- Middle shell of a small servo: holds motor, angle sensor and idler pin below a gear train. 200,000 a year.
- Datum: lower seam, middle of the case; x along its length, sizes in mm.
- Upper cover at height 13.9: outline 29 x 13.8, rebate 27.92 x 12.72, 0.55 deep, between the corner posts.
- Lower cover at 0: lip 27.3 x 12.1 outside, 0.5 high, between the corner posts. A flat lead, 4.25 wide, leaves below the seam at the +x end, where the lip has a gap of 4.45. Props on this cover press motor and sensor up against their seats.
- 1.4 screws and 1.45 pegs at (±12.8, ±5.2).
- Motor, x -5.9: 12 can, 10 over flats, front at 11.0, boss 4 x 0.7.
- Sensor, x 7.5: 10 wide, face at 9.9, pilot 4 x 1.2, shaft 1.4, which needs a bearing for 25 N.
- Pin, x 0.5: diameter 1.2, foot at 11.0.
- Gears: 11.05 across on the pin from 12.35; 11.4 across on the sensor shaft from 13.55.
- Centres within 0.03.

Three axes must keep their centres within 0.03 mm, so one deck carries them all. I mould the shell in ABS, cored from both ends, with a 1.1 mm deck between the motor room and a shallow gear tray.

- Motor: its boss sits in a 4.2 mm hole, centred by three ribs that pinch it by 0.04 mm. Side ribs guide the flats.
- Sensor: a 3.97 mm seat grips the pilot, and two pairs of ribs pinch the housing against turning. The shaft's bearing stands directly above. One stepped mould pin forms both, so they line up.
- Bearing load: 25 N over 1.4 x 2 mm is 9 MPa. Wear of the ABS is to be tested.
- Pin: pressed through a 1.18 mm hole until it stands on the partition between motor and sensor.

The tray's walls are 1.05 mm, which leaves 11.7 mm for the 11.4 mm wheel. The corner posts are cut back where it passes. A raised lip locates the upper cover.

The part in build123d (millimetres):

```python
"""Middle case. It is built with the lower seam at z = 0; heights named H_ count from the servo's base, 6.3 below that seam."""

from collections import namedtuple
from math import radians, tan
from build123d import *

CASE_L, CASE_T, CASE_R = 29, 13.8, 0.6
DRAFT = 0.6
H_SEAM_LOW = 6.3
H_SEAM_HIGH = 20.2
INSIDE_R = 0.3
FIT = 0.05  # play of close seats
PLAY = 0.1  # at guides, and where faces must not meet
CRUSH = 0.04  # by which ribs and props press on motor and potentiometer
LEAD_IN, SMALL_LEAD_IN = 0.3, 0.15
LIP_H, LIP_T, LIP_PLAY, LIP_LEAD_IN = 0.5, 0.5, 0.01, 0.1
OUTPUT_X, PIN_CENTRES = 7.5, 7
MOTOR_CENTRES = 6.4
PIN_X = OUTPUT_X - PIN_CENTRES
MOTOR_X = PIN_X - MOTOR_CENTRES
Mesh = namedtuple("Mesh", "centres module pinion wheel shift backlash pinion_tip wheel_tip way", defaults=[0])  # way: from pinion to wheel, degrees off +x
MESH_1 = Mesh(MOTOR_CENTRES, 0.2, 10, 54, 0.45, 0.03, 2.5, 11.05)  # motor to first gear
MESH_2 = Mesh(PIN_CENTRES, 0.3, 10, 37, 0.25, 0.04, 3.65, 11.4)  # first to second gear
FACE_1 = 0.8
FACE_2 = 1
WHEEL_GAP = 0.4
RIM_GAP = 0.13  # least room round the tips of a wheel
RUN, END_PLAY = 0.03, 0.05  # play of the running bores on the diameter, and at each thrust face
MIDDLE_WALL = 1.35  # of the bottom cover too
H_DECK, DECK_T = 18.4, 1.1
H_UNDER_DECK = H_DECK - DECK_T
PIN_BOSS_D, PIN_BOSS_H = 3, 0.2
SHAFT_BOSS_D = 3.6  # lower bearing of the output's axis; its end carries the second gear, and any push on the horn
POT_BOSS_D, POT_BOSS_H = 6.4, 1.1  # seat of the potentiometer, under the deck
CRUSH_RIBS, CRUSH_RIB_R = 3, 0.4  # ribs that centre the motor in the deck
PARTITION_T, RIB_T = 1.2, 0.9
MOTOR_RIB_PITCH, POT_RIB_X = 3.6, (-4.6, -0.6)
MOTOR_RIB_H, POT_RIB_H = 9, 3
H_GEAR_1 = H_DECK + PIN_BOSS_H + END_PLAY
H_GEAR_2 = H_GEAR_1 + FACE_1 + WHEEL_GAP
COVER_WALL = 1.05
POST_X, POST_Y = 12.8, 5.2
SCREWS = [(-POST_X, -POST_Y), (POST_X, POST_Y)]
PEGS = [(-POST_X, POST_Y), (POST_X, -POST_Y)]
POST_R = 1.7
POST_HOLE_D = 1.6
PIN_D = 1.2
PIN_PRESS = 0.02
MOTOR_D = 12
MOTOR_FLATS = 10
MOTOR_BOSS_D = 4
POT_W = 10
POT_PILOT_D = 4
POT_PILOT_H = 1.2
POT_PRESS = 0.03
POT_SHAFT_D = 1.4
H_POT = H_UNDER_DECK - POT_BOSS_H
CORE_D, CORES = 0.85, ("#8a5a2b", "#e0a818", "#f0eee8", "#c0281e", "#141414")
NOTCH_W = CORE_D * len(CORES) + 2 * PLAY
ON_BASE = (Align.CENTER, Align.CENTER, Align.MIN)
FROM_TOP = (Align.CENTER, Align.CENTER, Align.MAX)


def lean(height):
    """How far a drafted wall moves in over that height."""
    return height * tan(radians(DRAFT))


def corners(radius):
    """Sketch that fills the case's corners, rounded about the posts' axes."""
    side = 6
    with BuildSketch(mode=Mode.PRIVATE) as sketch:
        with GridLocations(2 * (POST_X - radius) + side, 2 * (POST_Y - radius) + side, 2, 2):
            RectangleRounded(side, side, radius)
    return sketch.sketch


def drafted(sketch, amount):
    """The sketch raised (or sunk) by amount, its walls leaning in by the draft."""
    with BuildPart(mode=Mode.PRIVATE) as prism:
        extrude(sketch, amount)
        walls = [f for f in prism.faces() if abs(f.normal_at().Z) < 0.5]
        draft(walls, Plane((0, 0, sketch.center().Z), z_dir=(0, 0, amount)), DRAFT)
    return prism.part


def room(wall, post_r, mouth, floor):
    """The inside of a shell, between its four corner posts, from the height of its mouth to that of its floor."""
    with BuildSketch(Plane.XY.offset(mouth), mode=Mode.PRIVATE) as outline:
        Rectangle(CASE_L - 2 * wall, CASE_T - 2 * wall)
    reach = 1.1 * (floor - mouth)  # the posts are rooted behind the floor
    with BuildSketch(Plane.XY.offset(mouth + reach), mode=Mode.PRIVATE) as posts:
        add(corners(post_r + lean(abs(reach))))
    with BuildPart(mode=Mode.PRIVATE) as inside:
        add(drafted(outline.sketch, floor - mouth))
        fillet(inside.edges().group_by(Axis.Z)[-1 if floor > mouth else 0], INSIDE_R)
        add([drafted(post, -reach) for post in posts.sketch.faces()], mode=Mode.SUBTRACT)
    return inside.part


def lip(wall, post_r, seam):
    """The inner part of four walls, raised above the seam between the posts, with a lead-in"""
    outside = wall - LIP_T
    with BuildPart(mode=Mode.PRIVATE) as ring:
        with BuildSketch(Plane.XY.offset(seam)):
            Rectangle(CASE_L - 2 * outside, CASE_T - 2 * outside)
        extrude(amount=LIP_H)
        chamfer(ring.edges().group_by(Axis.Z)[-1], LIP_LEAD_IN)
        with BuildSketch(Plane.XY.offset(seam)):
            Rectangle(CASE_L - 2 * wall, CASE_T - 2 * wall)
            add(corners(post_r + 2 * PLAY))
        extrude(amount=LIP_H, mode=Mode.SUBTRACT)
    return ring.part


def rebate(wall, post_r):
    """The room for such a lip in the shell above"""
    skirt = wall - LIP_T - LIP_PLAY
    with BuildPart(mode=Mode.PRIVATE) as step:
        with BuildSketch():
            Rectangle(CASE_L - 2 * skirt, CASE_T - 2 * skirt)
            add(corners(post_r + PLAY), mode=Mode.SUBTRACT)
        extrude(amount=LIP_H + FIT)
    return step.part


height, deck, under, pot = (h - H_SEAM_LOW for h in (H_SEAM_HIGH, H_DECK, H_UNDER_DECK, H_POT))
with BuildPart() as case:
    with BuildSketch(Plane.XY.offset(height)):
        RectangleRounded(CASE_L, CASE_T, CASE_R)
    extrude(amount=-height, taper=DRAFT)

    # Room for motor and potentiometer, and the tray for the gears
    add(room(MIDDLE_WALL, POST_R, 0, under), mode=Mode.SUBTRACT)
    add(room(COVER_WALL, POST_R, height, deck), mode=Mode.SUBTRACT)
    with Locations((OUTPUT_X, 0, H_GEAR_2 - WHEEL_GAP - H_SEAM_LOW)):  # the posts give way to the second wheel
        Cylinder(MESH_2.wheel_tip / 2 + RIM_GAP, WHEEL_GAP + FACE_2, align=ON_BASE, mode=Mode.SUBTRACT)

    # Lip for the gear cover, and rebate for the bottom cover; the rim stays whole over the ribbon
    add(lip(COVER_WALL, POST_R, height))
    add(rebate(MIDDLE_WALL, POST_R), mode=Mode.SUBTRACT)
    with Locations((CASE_L / 2 - MIDDLE_WALL, 0)):
        Box(2 * LIP_T, NOTCH_W - 2 * PLAY, LIP_H + FIT, align=(Align.MIN, Align.CENTER, Align.MIN))

    # Partition; ribs that guide the motor, and ribs that pinch the potentiometer's flats
    ceiling = Plane.XY.offset(under)
    with BuildSketch(ceiling):
        with Locations((MOTOR_X + MOTOR_D / 2 + PLAY, 0)):
            Rectangle(PARTITION_T + 2 * lean(MOTOR_RIB_H), CASE_T - MIDDLE_WALL, align=(Align.MIN, Align.CENTER))
    extrude(amount=-MOTOR_RIB_H, taper=DRAFT)
    ribs = [(MOTOR_X + side * MOTOR_RIB_PITCH / 2, MOTOR_FLATS + 2 * PLAY, MOTOR_RIB_H, DRAFT) for side in (-1, 1)]
    ribs += [(OUTPUT_X + x, POT_W - 2 * CRUSH, POT_RIB_H, 0) for x in POT_RIB_X]
    for x, across, length, taper in ribs:
        with BuildSketch(ceiling):
            with Locations((x, 0)):
                with GridLocations(0, across + MIDDLE_WALL, 1, 2):
                    Rectangle(RIB_T + 2 * lean(length), MIDDLE_WALL)
        extrude(amount=-length, taper=taper)
        chamfer([e for e in case.edges(Select.LAST).filter_by(Axis.X) if abs(e.center().Z + length - under) < 0.01
                 and abs(e.center().Y) < across / 2 + 2 * PLAY and abs(e.center().X - x) < 0.01], SMALL_LEAD_IN)

    # Seat of the idler pin
    seat_r = (PIN_D - PIN_PRESS) / 2
    with Locations((PIN_X, 0, deck)):
        Cylinder(PIN_BOSS_D / 2, PIN_BOSS_H, align=ON_BASE)
    with Locations((PIN_X, 0, deck + PIN_BOSS_H)):
        Cylinder(seat_r, PIN_BOSS_H + DECK_T, align=FROM_TOP, mode=Mode.SUBTRACT)
        Cone(seat_r, seat_r + SMALL_LEAD_IN, SMALL_LEAD_IN, align=FROM_TOP, mode=Mode.SUBTRACT)

    # Seat of the motor
    seat_r = MOTOR_BOSS_D / 2
    with BuildSketch(ceiling):
        with Locations((MOTOR_X, 0)):
            Circle(seat_r + PLAY)
            with PolarLocations(seat_r - CRUSH + CRUSH_RIB_R, CRUSH_RIBS):
                Circle(CRUSH_RIB_R, mode=Mode.SUBTRACT)
    extrude(amount=DECK_T, mode=Mode.SUBTRACT)
    with Locations((MOTOR_X, 0, under)):
        Cone(seat_r + LEAD_IN, seat_r - PLAY, LEAD_IN, align=ON_BASE, mode=Mode.SUBTRACT)

    # Seat of the potentiometer's pilot, and over it the bearing of its shaft
    seat_r, bore_r, floor = (POT_PILOT_D - POT_PRESS) / 2, (POT_SHAFT_D + RUN) / 2, pot + POT_PILOT_H + PLAY
    with BuildSketch(Plane.XY.offset(deck)):
        with Locations((OUTPUT_X, 0)):
            Circle(SHAFT_BOSS_D / 2)
        with Locations((PIN_X, 0)):
            Circle(MESH_1.wheel_tip / 2 + RIM_GAP, mode=Mode.SUBTRACT)
    extrude(amount=H_GEAR_2 - END_PLAY - H_DECK)
    with Locations((OUTPUT_X, 0, pot)):
        Cylinder(POT_BOSS_D / 2, POT_BOSS_H, align=ON_BASE)
        Cylinder(bore_r, H_GEAR_2 - H_POT, align=ON_BASE, mode=Mode.SUBTRACT)
        Cylinder(seat_r, floor - pot, align=ON_BASE, mode=Mode.SUBTRACT)
        Cone(seat_r + SMALL_LEAD_IN, seat_r, SMALL_LEAD_IN, align=ON_BASE, mode=Mode.SUBTRACT)
    with Locations((OUTPUT_X, 0, floor)):
        Cone(bore_r + LEAD_IN, bore_r, LEAD_IN, align=ON_BASE, mode=Mode.SUBTRACT)

    # Holes for screws and pegs, drafted from both ends
    with Locations([(x, y, height / 2) for x, y in SCREWS + PEGS]):
        mouth_r = POST_HOLE_D / 2
        Cone(mouth_r, mouth_r - lean(height / 2), height / 2, align=FROM_TOP, mode=Mode.SUBTRACT)
        Cone(mouth_r - lean(height / 2), mouth_r, height / 2, align=ON_BASE, mode=Mode.SUBTRACT)

result = case.part
```
